On top of a robot's moving bridge, a cable carrier rolls out and back as the picking head travels. It needs a bed and an anchor.

Datum: middle of the bridge beam's top face; x to the right, y to the back.
- The beam is 30 mm wide, with M4 threads on its centre line at x = -520, -290 and -60.
- The carrier is 24 mm thick. Its fixed bracket, 40 mm long and 56 mm wide, stands from x = 0 to 40, with M4 holes at x = 20, y = ±22. The carrier leaves to the left.
- Its lower run reaches x = -620 at the end of travel; the last 70 mm may be unsupported.
- Loose leads need tying at the front near x = -500.
- A moving plate passes 95 mm in front of the datum.
- The load is under 2 kg, with the bridge starting and stopping crosswise. Rain. Quantity: ten a year.

The carrier's bracket is wider than the 30 mm beam, and the carrier is thrown sideways at every start of the bridge, so it needs a floor and two walls. I fold them from one 3 mm sheet of 5052-H32: 72 mm wide outside, 66 mm inside, which takes the 56 mm bracket with 5 mm each side. Walls 18 mm high hold the carrier in and still let it lift off as it rolls.

The trough runs from x = -553 to 60. That carries the bracket fully and leaves 67 mm of the run free at the end of travel.

Three screws on the centre line hold it to the beam. The bracket's two holes lie at y = ±22, outside the beam's edge at 15, so lock nuts fit underneath with about 3 mm to spare. Two 4.5 mm holes in the front wall, at x = -512 and -480, take narrow cable ties.

It is laser-cut, folded and drilled, its edges are broken where hands and leads touch, and it is anodised.

The part in FreeCAD (millimetres):

```python
"""Carrier trough. Its x = 0 lies 40 to the right of the beam's middle, so x here is the brief's x less 40; y and z are the brief's."""

import FreeCAD as App
import Part
from FreeCAD import Vector

BACK = Vector(0, 1, 0)
UP = Vector(0, 0, 1)
CLEAR = {3: 3.4, 4: 4.5, 5: 5.5, 6: 6.6, 8: 9, 10: 11}
BEND_R = 5  # inside, in aluminium sheet of 3 and 4
DECK_X = -40  # the beam's middle, which is the brief's x = 0
TROUGH_W, TROUGH_H, TROUGH_T, TROUGH_SPAN, TROUGH_SCREWS_X = 72, 18, 3, (-593, 20), (-560, -330, -100)
TROUGH_HOLES = ((-552, -520), 13)  # for ties, in its front wall
CARRIER_END = (40, 56, 36)
CARRIER_BOLTS = 22


def bore(shape, spots, way, d, depth):
    return shape.cut([Part.makeCylinder(d / 2, depth, Vector(*spot), way) for spot in spots])


def both(half):
    return (-half, half)


def fillet_bends(shape, z, length, r):
    """Round the lengthwise edges at height z."""
    edges = [e for e in shape.Edges if abs(e.Length - length) < 1e-4 and abs(e.CenterOfMass.z - z) < 1e-4]
    return shape.makeFillet(r, edges)


def make_carrier_trough():
    half, (start, end) = TROUGH_W / 2, TROUGH_SPAN
    inner = half - TROUGH_T
    section = [
        (-half, TROUGH_H), (-half, 0), (half, 0), (half, TROUGH_H),
        (inner, TROUGH_H), (inner, TROUGH_T), (-inner, TROUGH_T), (-inner, TROUGH_H),
    ]
    outline = Part.makePolygon([Vector(start, y, z) for y, z in section + section[:1]])
    trough = Part.Face(outline).extrude(Vector(end - start, 0, 0))
    trough = fillet_bends(trough, TROUGH_T, end - start, BEND_R)
    trough = fillet_bends(trough, 0, end - start, BEND_R + TROUGH_T)

    trough = bore(trough, [(x, 0, 0) for x in TROUGH_SCREWS_X], UP, CLEAR[4], TROUGH_T)
    trough = bore(trough, [(DECK_X + CARRIER_END[0] / 2, y, 0) for y in both(CARRIER_BOLTS)], UP, CLEAR[4], TROUGH_T)
    trough = bore(trough, [(x, -half, TROUGH_HOLES[1]) for x in TROUGH_HOLES[0]], BACK, CLEAR[4], TROUGH_T)
    return trough


result = make_carrier_trough()
Part.show(result)
```
